Between the two end pieces of a servo motor, 74.5 mm apart, a body has to hold the stator, shed its heat, keep out water and resist 3.78 N m of peak torque at about 100 °C. From its front end and the shaft's axis: the front piece has a 78 mm spigot 5.5 mm long with an O-ring, and four M4 screws on a 94 mm circle at 30° and every 90° on; the steel stator, 80.1 mm across with a 3.2 × 1 mm channel down each of twelve teeth, lies from 27 to 52 mm and has resin poured behind it; the rear piece has an 80 mm spigot 5.5 mm long with an O-ring, and M3 screws at (±38, ±22.5) and the rear cover's at (±25, ±40.5). Four M6 mounting screws with 10 mm heads on a 100 mm circle at 45° must be reached with a straight key from behind; 12,000 are needed yearly.

The outside can be the same along its whole length, so it is extruded in 6063 and sawn, and only the ends, bores and holes are machined. It measures 89 mm over the flats. The corners are notched to 57.2 mm, which leaves 1.8 mm beside a mounting screw's head. The wall is 4.5 mm at the middle of a flat and 2.5 mm in the notches.

The bore is 80 mm from the rear and steps to 78 mm at 27 mm, where the stator stops. Warmed, the housing takes the stator from the rear; cold, it grips by 0.1 mm. At 100 °C aluminium outgrows steel by 0.07 mm, so a second hold is wanted: a hole through one flat takes a 3 mm dowel, pressed in with sealant against water, that enters a tooth's channel. Two pockets, 1.5 mm deep, let the resin key into the bore. Shallow counterbores round the rear piece's screw holes take small O-rings.

CAD program (FreeCAD, mm):

```python
"""Housing. z = 0 is its front end, and its rear lies at -z.

HOUSING_Z, STACK_FRONT, STACK_REAR and DOWEL_Z count from the motor's mounting face, 10 mm in front of that end.
"""

import math
import FreeCAD as App
import Part
from FreeCAD import Vector

BODY_W = 89  # over the housing's flats
ARM_W = 57.2  # width of a flat, between the corner notches
NOTCH_R = 5
ARM_R = 2.5
THREAD_PITCHES = {3: 0.5, 4: 0.7, 5: 0.8}
FLANGE_T = 10
TIE_CIRCLE = 94  # the four housing screws
TIE_ANGLE = 30
BORE_D = 80  # the housing's bore, for the stator and the bearing plate
FRONT_BORE_D = 78  # for the flange; the stator stops on the step
HOUSING_L = 74.5
MOUTH_L, MOUTH_W = 1, 0.4  # lead-in for the O-rings
FRONT_TAP, REAR_TAP = (14, 17), (10, 13)  # depths of thread and of drill
RESIN_KEY_D, RESIN_KEY_W, RESIN_KEY_DEPTH, RESIN_KEY_AT = 22, 4, 1.5, 3  # two pockets in the bore key the potted stator
DOWEL_D, DOWEL_L, DOWEL_PRESS = 3, 5, 0.02  # ISO 2338, under the nameplate: it clocks and keys the stator by a tooth's channel
DOWEL_AT = 3
SCREW_CORD = 1
SCREW_GLAND_D = 5.6
PLATE_SCREW_X, PLATE_SCREW_Y = 38, 22.5  # their heads lie inside the cover's sealing land
COVER_SCREW_X, COVER_SCREW_Y = 25, 40.5
LAM_T, LAMS = 0.5, 50
STACK_L = LAM_T * LAMS
STACK_FRONT = -37
HOUSING_Z = -FLANGE_T
STACK_REAR = STACK_FRONT - STACK_L
DOWEL_Z = STACK_REAR + DOWEL_AT


def polar(r, degrees):
    return r * math.cos(math.radians(degrees)), r * math.sin(math.radians(degrees))


def slope(degrees):
    return math.tan(math.radians(degrees))


def corners(x, y):
    return [(x, y), (-x, y), (-x, -y), (x, -y)]


TIES = [polar(TIE_CIRCLE / 2, TIE_ANGLE + 90 * k) for k in range(4)]
COVER_SCREWS = corners(COVER_SCREW_X, COVER_SCREW_Y)
PLATE_SCREWS = corners(PLATE_SCREW_X, PLATE_SCREW_Y)


def half_section(points):
    """A closed outline of (r, z) points in the XZ plane, to revolve."""
    return Part.Face(Part.makePolygon([Vector(r, 0, z) for r, z in points + points[:1]]))


def tapped_hole(d, tap_depth, drill_depth):
    """A blind thread down from z = 0, with the drill's 140 degree point."""
    r = (d - THREAD_PITCHES[d]) / 2
    section = half_section([(0, 0), (d / 2, 0), (d / 2, -tap_depth), (r, -tap_depth), (r, -drill_depth), (0, -drill_depth - r * slope(20))])
    return section.revolve(Vector(0, 0, 0), Vector(0, 0, 1), 360)


def upright_edges(shape, points):
    """The edges along z that stand on the (x, y) points."""
    return [e for e in shape.Edges if any(math.dist((e.CenterOfMass.x, e.CenterOfMass.y), p) < 1e-4 for p in points)]


def body():
    """A square with its corners notched, so that a key reaches the mounting bolts."""
    wide = Part.makeBox(BODY_W, ARM_W, HOUSING_L, Vector(-BODY_W / 2, -ARM_W / 2, -HOUSING_L))
    tall = Part.makeBox(ARM_W, BODY_W, HOUSING_L, Vector(-ARM_W / 2, -BODY_W / 2, -HOUSING_L))
    cross = wide.fuse(tall).removeSplitter()
    notches = corners(ARM_W / 2, ARM_W / 2)
    edges = corners(BODY_W / 2, ARM_W / 2) + corners(ARM_W / 2, BODY_W / 2)
    cross = cross.makeFillet(NOTCH_R, upright_edges(cross, notches))
    return cross.makeFillet(ARM_R, upright_edges(cross, edges))


def housing_bores():
    """From the front end to the rear."""
    rear, front, stop = BORE_D / 2, FRONT_BORE_D / 2, STACK_FRONT - HOUSING_Z
    return [(front + MOUTH_W, 0), (front, -MOUTH_L), (front, stop), (rear, stop), (rear, MOUTH_L - HOUSING_L), (rear + MOUTH_W, -HOUSING_L)]


def resin_keys():
    """Two arcs of a keyseat cutter, opposite each other in the bore."""
    x = BORE_D / 2 + RESIN_KEY_DEPTH - RESIN_KEY_D / 2
    z = STACK_REAR - RESIN_KEY_AT - HOUSING_Z - RESIN_KEY_W
    return [Part.makeCylinder(RESIN_KEY_D / 2, RESIN_KEY_W, Vector(side * x, 0, z)) for side in (1, -1)]


m4, m3 = tapped_hole(4, *FRONT_TAP), tapped_hole(3, *REAR_TAP)
rear_up = App.Rotation(Vector(1, 0, 0), 180)

housing = body()
bore = half_section([(0, 0), *housing_bores(), (0, -HOUSING_L)])
housing = housing.cut(bore.revolve(Vector(0, 0, 0), Vector(0, 0, 1), 360))
for x, y in TIES:
    housing = housing.cut(m4.translated(Vector(x, y, 0)))
for x, y in COVER_SCREWS + PLATE_SCREWS:
    housing = housing.cut(m3.transformed(App.Placement(Vector(x, y, -HOUSING_L), rear_up).toMatrix()))
for x, y in PLATE_SCREWS:
    housing = housing.cut(Part.makeCylinder(SCREW_GLAND_D / 2, 0.8 * SCREW_CORD, Vector(x, y, -HOUSING_L)))
for key in resin_keys():
    housing = housing.cut(key)

dowel_top, inward = Vector(0, BODY_W / 2, DOWEL_Z - HOUSING_Z), Vector(0, -1, 0)
sink_r = DOWEL_D / 2 + 0.3
housing = housing.cut(Part.makeCylinder((DOWEL_D - DOWEL_PRESS) / 2, DOWEL_L + 1, dowel_top, inward))
housing = housing.cut(Part.makeCone(sink_r, 0, sink_r, dowel_top, inward))

result = housing.removeSplitter()
Part.show(result)
```
